When a small boat motor runs astern, its propeller tries to pull the shaft out backwards. Please design the stop that prevents this.

The shaft is 316 stainless, 4.86 mm in diameter. Measured forward from the front bearing's thrust face, it has a groove centred at 3.3 mm, 3.15 mm wide and 4.0 mm in diameter at the bottom. The bearing is acetal, with a flange 11.5 mm across. The stop presses on it with 30 N at up to 4,000 rpm, with water as the only lubricant. When the motor runs ahead, the stop must stand 0.3 mm clear.

It turns inside a cover with a 17 mm bore that ends 11.5 mm ahead of the bearing. It goes on last, from the front, and members of a club must be able to take it off with a small key. Sea water, 100 a year.

A plain ring with one M3 set screw meets this and comes off with a hexagon key. The screw's end stands in the shaft's groove, so the 30 N is carried by the groove's side and not by friction. The groove is only (4.86 − 4.0) / 2 = 0.43 mm deep, and a screw that works loose leaves it in less than one turn. It therefore goes in with low-strength thread lock, fresh each time, which the small key can still break.

The ring is 6 mm long with the screw at its middle. Its rear face therefore lies 3.3 − 3 = 0.3 mm from the bearing, which is the end play asked for.

The outside is 12 mm. That covers almost all of the bearing's flange and brings the pressure down to 30 / 82 mm² = 0.37 MPa. It also hides a 4 mm screw completely: from the groove's floor at 2 mm radius it ends flush at 6 mm. Nothing sticks out to catch weed, and 2.5 mm stays free to the cover.

The bore is 5 mm. I use 316, like the shaft, so the pair does not corrode each other. It is turned, reamed and faced on both ends, since the rear face runs on plastic, and its outer edges are chamfered by 0.3 mm.

The model, in FreeCAD:

```python
"""Shaft collar. The origin is its middle, 3.3 mm ahead of the bearing's thrust face; z runs aft along the shaft."""

import FreeCAD as App
import Part
from FreeCAD import Vector

SHAFT_D = 5
COLLAR_D, COLLAR_L = 12, 6


def bore(shape, places, d, z0, z1):
    """Round holes along Z in the part being built."""
    return shape.cut([Part.makeCylinder(d / 2, abs(z1 - z0), Vector(x, y, min(z0, z1))) for x, y in places])


def radial(angle, radius, z):
    """A place whose z points outward from the shaft's axis; its y runs aft."""
    outward = App.Rotation(Vector(0, 1, 0), Vector(0, 0, 1), Vector(1, 0, 0), "ZXY")
    turn = App.Placement(Vector(0, 0, 0), App.Rotation(Vector(0, 0, 1), angle))
    return turn * App.Placement(Vector(radius, 0, z), outward)


collar = Part.makeCylinder(COLLAR_D / 2, COLLAR_L, Vector(0, 0, -COLLAR_L / 2))
collar = collar.makeChamfer(0.3, [e for e in collar.Edges if isinstance(e.Curve, Part.Circle)])
collar = bore(collar, [(0, 0)], SHAFT_D, -COLLAR_L / 2, COLLAR_L / 2)
hole = Part.makeCylinder(1.5, COLLAR_D)
hole.Placement = radial(0, 0, 0)
collar = collar.cut(hole)

result = collar
Part.show(result)
```
